- Carries the flux and the coils of a six-pole servo motor, and is also its outer frame, cooled by air.
- Inside turns a rotor of 50 mm diameter, at 3000 rpm. The stack is 62 mm long.
- Nine coils, each on its own tooth, of 61 turns of wire 1.06 mm over the enamel, laid by a needle from the bore. The peak flux through each is 0.91 mWb.
- Film 0.25 mm thick lies between wire and iron.
- The castings at both ends are crosses 126 mm across, with arms 79 mm wide, corners R4 and hollows R10.
- From the axis: M5 tie screws at (-31.5, 55.5), (-55.5, -31.5), (31.5, -55.5), (55.5, 31.5) mm; a spring pin, 5.3 mm when free, at (-34, -57.5) mm earths every sheet.
- Press: 63 t at most. 620,000 a year.

Six poles at 3000 rpm turn the flux at 150 Hz, so the sheet is electrical steel M400-50A, 0.5 mm thick and varnished. The tooth is 10 mm wide: 0.91 mWb / (10 × 62 mm²) = 1.47 T, short of hard saturation.

The bore of 51 mm leaves a running gap of 0.5 mm. Slots widen from 9 mm at 27 mm from the axis to 22.5 mm at 45.5 mm, which keeps the teeth parallel and gives two coils their room. The mouth is 3 mm, wide enough for the needle to lay wire through.

At least 13 mm of yoke remain behind the slots at the hollows. The flux would need less than 6 mm at 1.5 T; the rest is there because the sheet is also the frame.

A progressive die cuts holes, slots, bore and outline. The cut is about 1.3 m long and takes some 25 t. The pin's hole is 5.0 mm, so the pin bears on bare cut metal.

The model, in CadQuery:

```python
"""Stator lamination."""

from math import cos, radians, sin
import cadquery as cq

HALF = 63
EAR = 39.5  # half the width of an arm
EAR_R = 4
HOLLOW_R = 10
SCREW_SIDE, SCREW_OUT = 31.5, 55.5
TIE_SPOTS = [(-SCREW_SIDE, SCREW_OUT), (-SCREW_OUT, -SCREW_SIDE), (SCREW_SIDE, -SCREW_OUT), (SCREW_OUT, SCREW_SIDE)]
DOWEL_SPOT = (-34, -57.5)
DOWEL_D = 5
CLEAR = {3: 3.4, 4: 4.5, 5: 5.5}
SHEET = 0.5
TEETH, BORE_D, TOOTH_W = 9, 51, 10
SLOT_TOP, SLOT_FLOOR, SLOT_MOUTH, SLOT_R = 27, 45.5, 3, 1


def reach(edge):
    center = edge.Center()
    return max(abs(center.x), abs(center.y))


def cross():
    """The body's outline."""
    return (
        cq.Workplane("XY")
        .box(2 * HALF, 2 * EAR, SHEET, centered=(True, True, False))
        .union(cq.Workplane("XY").box(2 * EAR, 2 * HALF, SHEET, centered=(True, True, False)))
        .edges("|Z")
        .filter(lambda e: reach(e) > HALF - 1)
        .fillet(EAR_R)
        .edges("|Z")
        .filter(lambda e: reach(e) < EAR + 1)
        .fillet(HOLLOW_R)
    )


def slot_half(height):
    """Half the slot's width at that distance from the axis."""
    return (height * sin(radians(180 / TEETH)) - TOOTH_W / 2) / cos(radians(180 / TEETH))


SLOT = [(slot_half(SLOT_TOP), SLOT_TOP), (slot_half(SLOT_FLOOR), SLOT_FLOOR), (-slot_half(SLOT_FLOOR), SLOT_FLOOR), (-slot_half(SLOT_TOP), SLOT_TOP)]
TOOTH_ANGLES = [360 * i / TEETH for i in range(TEETH)]
SLOT_ANGLES = [angle + 180 / TEETH for angle in TOOTH_ANGLES]


def slot():
    """One slot with its mouth, which runs a little way into the slot."""
    mouth = cq.Workplane("XY").box(SLOT_MOUTH, SLOT_TOP + SLOT_R, SHEET, centered=(True, False, False))
    return cq.Workplane("XY").polyline(SLOT).close().extrude(SHEET).edges("|Z").fillet(SLOT_R).union(mouth)


def lamination_blank():
    return (
        cross()
        .faces(">Z")
        .workplane(origin=(0, 0, 0))
        .pushPoints(TIE_SPOTS)
        .hole(CLEAR[5])
        .pushPoints([DOWEL_SPOT])
        .hole(DOWEL_D)
    )


opening = slot()
lamination = lamination_blank().pushPoints([(0, 0)]).hole(BORE_D)
for angle in SLOT_ANGLES:
    lamination = lamination.cut(opening.rotate((0, 0, 0), (0, 0, 1), angle))

result = lamination
```
